- Job: close the top of a welded robot pedestal and carry the robot's foot.
- Below: a square box of 12 mm steel walls, 870 mm over the outside, welded to this part.
- Above, measured from the centre: four machined soles, each 180 mm square, centred at (±318, ±318). They must rest on one plane within 0.2 mm.
- Eight M24 x 65 bolts at (±365, ±270) and (±270, ±365); 36 mm of each is taken up by foot and washer.
- Two 20 mm locating pins at (365, 365) and (-365, -365).
- An M8 earth screw at (-115, -410), on bare metal.
- Load: a tilting moment of 49 kN m from any direction, as the arm slews.
- Indoor hall; 200 a year.

Each bolt lies 454 mm from the centre and is loaded most when the arm points away from it: 49 kN m x 454 mm / 824,500 mm² = 27 kN. I cut the part from 35 mm S235 plate, which welds readily to the walls. Under the pads 33 mm remain, so each M24 bolt has 29 mm of thread, 1.2 times its diameter, and no nuts are needed inside the closed box.

The outline is 900 mm square, which leaves a 15 mm ledge round the walls for the weld. Welding pulls the plate out of flat, so only afterwards are four 190 mm square pads milled 2 mm deep to one plane. Threads and pin holes follow then too. Milling four pads is quicker than facing the whole top.

A 400 mm hole in the middle saves about 35 kg. Four 6.6 mm holes hold the plate for machining.

CAD program (CadQuery, mm):

```python
"""Pedestal top."""

import cadquery as cq

PITCH = {8: 1.25}
TOOLING_D = 6.6  # holes by which the plate is clamped for machining


def corners(x, y):
    return [(x, y), (-x, y), (-x, -y), (x, -y)]


TOP_W, TOP_T, TOP_HOLE = 900, 33, 400
SOLE_HOLE = 640
SOLES = corners(318, 318)
SOLE_PAD = 180
PAD_SINK = 2
FOOT_BOLTS, FOOT_PINS, PIN_SINK = corners(365, 270) + corners(270, 365), [(365, 365), (-365, -365)], 22
EARTH_AT = [(-115, -410)]  # M8 in bare metal

t = TOP_T + PAD_SINK

plate = (
    cq.Workplane("XY")
    .box(TOP_W, TOP_W, t, centered=(True, True, False))
    .edges("|Z")
    .fillet(30)
)

pads = (
    cq.Workplane("XY", origin=(0, 0, TOP_T))
    .pushPoints(SOLES)
    .box(SOLE_PAD + 10, SOLE_PAD + 10, PAD_SINK, centered=(True, True, False))
    .edges("|Z")
    .fillet(26)
)

result = (
    plate.cut(pads)
    # threads and pins, from the floor of the pads
    .copyWorkplane(cq.Workplane("XY", origin=(0, 0, TOP_T)))
    .pushPoints(FOOT_BOLTS)
    .hole(24)
    .pushPoints(FOOT_PINS)
    .hole(20, PIN_SINK)
    # central hole, tooling holes and earth thread, from the top
    .copyWorkplane(cq.Workplane("XY", origin=(0, 0, t)))
    .pushPoints([(0, 0)])
    .hole(TOP_HOLE)
    .polarArray((SOLE_HOLE - 90) / 2, 0, 360, 4)
    .hole(TOOLING_D)
    .pushPoints(EARTH_AT)
    .hole(8, 15)
    .pushPoints(EARTH_AT)
    .hole(8 - PITCH[8], 15 + 2 * PITCH[8])
)
```
